A ball-lock pin joins a leg brace to a plastic block on the ski boot, and one pull on it must free the boot. I need the socket in the block that the pin locks into.

Everything is measured upward from the centre of the joint's ball, along the pin. The ball is 12.7 mm across with flat faces at ±4.5 mm; its housing, 20 mm across and 6.6 thick, tilts 15° each way. The pin comes from below, 5.94 mm thick, with its head against the ball's lower face. Its two locking balls, 3 mm across, are centred at 16.5 mm and spring out to 6.94 mm over all. The pin's tip reaches 21.5 mm. The block starts at 10 mm and has a 10.1 mm hole up to 32 mm.

The boot pushes sideways on the ball with up to 150 N. The pin is worked often, in snow and grit. Quantity: 150 a year.

The pin's balls need a hard, exact ledge, and plastic would wear there. I turn the socket from 7075-T6 and anodise it.

The bore is 6.1 mm, an easy fit for a pin that gets iced and gritty, with a chamfer at its mouth. At 15.1 mm it opens to 7.5 mm, and the balls spring out over that ledge. They would touch the bore's edge at about 15.5 mm, so some 0.4 mm of play remains for the pin to lock freely.

Outside, a 10 mm body fills the block's hole, where glue in the 0.05 mm gap all round holds it when the locked pin pulls down, and a 13 mm flange under the block takes the push from below. The nose goes on down to 4.5 mm and rests on the ball's flat face. That face is 9 mm across, so the nose is 8.6. Its slimness also lets the housing tilt. The 150 N bends the nose with about 1 N m below the flange, only some 22 MPa.

The part in build123d (millimetres):

```python
"""Pin socket. The release pin's balls spring out over the ledge in its bore."""

from build123d import *

BALL_W = 9
BLOCK = [(7.5, 10), (30, 92), (30, 111), (26, 115)]  # half width, z
BLOCK_FOOT = 32
SOCKET_D, SOCKET_NOSE_D, SOCKET_FLANGE_D, SOCKET_BORE, SOCKET_RECESS = 10, 8.6, 13, 6.1, 7.5
LOCK_GRIP, LOCK_PLAY = 20, 0.4  # ball-lock pin 6 x 20


def turned(profile):
    """The half section of a round piece, from its (radius, z) corners."""
    return Face(Wire.make_polygon([(r, 0, z) for r, z in profile]))


SOCKET_PROFILE = [(SOCKET_D / 2 - 0.3, BLOCK_FOOT), (SOCKET_D / 2, BLOCK_FOOT - 0.3), (SOCKET_D / 2, BLOCK[0][1]), (SOCKET_FLANGE_D / 2, BLOCK[0][1]),
                  (SOCKET_FLANGE_D / 2, BLOCK[0][1] - 1.5), (SOCKET_NOSE_D / 2, BLOCK[0][1] - 3), (SOCKET_NOSE_D / 2, BALL_W / 2)]
LOCK_LEDGE = LOCK_GRIP - BALL_W / 2 - LOCK_PLAY

with BuildPart() as socket:
    revolve(turned([(0, BLOCK_FOOT), *SOCKET_PROFILE, (0, BALL_W / 2)]), Axis.Z)
    with Locations((0, 0, BLOCK_FOOT)):
        CounterBoreHole(SOCKET_BORE / 2, SOCKET_RECESS / 2, BLOCK_FOOT - LOCK_LEDGE, BLOCK_FOOT)
    chamfer(socket.faces().sort_by(Axis.Z)[0].inner_wires()[0].edges(), 0.4)

result = socket.part
```
